We need the piston for a disposable 5 mL dispenser tip. It touches the sample, water or ethanol, at 15 to 40 °C, and is thrown away after use. Measure from its sealing edge, z = 0, with the piston fully home.

The barrel is hard plastic, with a straight bore of Ø11.28. Its floor falls from z = −0.2 at the wall to z = −0.8 at a radius of 2.1 mm, where the nozzle begins. As little liquid as possible should stay on that floor. The bore may come out 0.025 mm off size and the piston 0.05 mm, and it must still seal, without lubricant.

The handle grips a Ø10 head in two ring grooves, 0.8 mm deep with 45° flanks. One is 2.8 mm wide at z = 74.1, the other 1.8 mm at z = 77.8. Nothing may stand above z = 81. Stroke is 50.5 mm, thrust up to 50 N. First-year need: 20,000.

A separate rubber seal would add a part that touches the sample, so the piston seals with its own lip. HDPE is softer than the barrel, slides dry, and stands water and ethanol. It is injection moulded in the clean room.

The lip is 1 mm long, 0.25 mm thick at the edge and 0.35 mm at its root. It stands 0.16 mm over the bore on the diameter, so it still presses with both parts at their limits. Behind it a land with 0.15 mm a side guides the piston. A cup in the mould forms the lip, so no parting line crosses it, and the gate is in the centre, so that it fills evenly.

The end face follows the barrel's floor, about 0.3 mm above it. With the piston home, this gap holds about 26 µL, and the groove that lets the lip bend holds as much again. So about 50 µL stays in the barrel, besides what the nozzle holds.

The rod is Ø10 and hollow, with a wall of 1.5 mm at the top. Under the grooves 17 mm² remains, so 50 N gives 3 MPa. Buckling over 80 mm would take about 500 N. The head ends at z = 80.4.

CAD program (build123d, mm):

```python
"""Tip piston. Its origin lies level with the edge of its thin, flared lip, and its cone ends about 0.3 mm above the barrel's floor."""

from math import pi, radians, sqrt, tan
from build123d import *

FOOT = 110  # the handle's underside above the nozzle's end
DRAFT = 0.6
SLOPE = tan(radians(DRAFT))
PITCH = 1
TEETH = 49
OVERRUN = 1.5  # travel from the end of the last dose to fully home
FILL = TEETH * PITCH + OVERRUN
PLAY = 0.15  # a side, between mouldings that run or slip together
BORE = 2 * sqrt(100 / PITCH / pi)  # 100 microlitres for each PITCH of travel
PIVOT_Z = 78.5
PISTON_Z = 48.2
ROD_D, ROD_WALL, PISTON_L = 10, 1.5, 80.4
SEAL_PRESS, SEAL_T, SEAL_L, SEAL_Z = 0.16, (0.25, 0.35), 1, 0.1  # on the diameter; wall at edge and root, length, crest
RINGS, RING_DEPTH = ((-15.7, 2.8), (-12, 1.8)), 0.8  # height from PIVOT_Z, and width: they mate one way only


def ring(r, z, width):
    """Outline of a groove in the piston's head."""
    return [(r, z - width / 2), (r - RING_DEPTH, z - width / 2 + RING_DEPTH), (r - RING_DEPTH, z + width / 2 - RING_DEPTH), (r, z + width / 2)]


r, crest, root, core = ROD_D / 2, (BORE + SEAL_PRESS) / 2, BORE / 2 - PLAY, ROD_D / 2 - ROD_WALL
rings = [p for z, width in RINGS for p in ring(r, FOOT + PIVOT_Z + z - PISTON_Z - FILL, width)]
with BuildPart() as piston:
    with BuildSketch(Plane.XZ):
        Polygon((0, -0.5), (2, -0.5), (4.3, -0.15), (4.5, SEAL_L), (root - SEAL_T[1], SEAL_L), (crest - SEAL_T[0], 0), (crest - 0.05, 0), (crest, SEAL_Z),
                (root, SEAL_L), (root, 4), (r, 4.5), *rings, (r, PISTON_L), (core, PISTON_L), (core - PISTON_L * SLOPE, 1.2), (0, 1.2))
    revolve(axis=Axis.Z)

result = piston.part
```
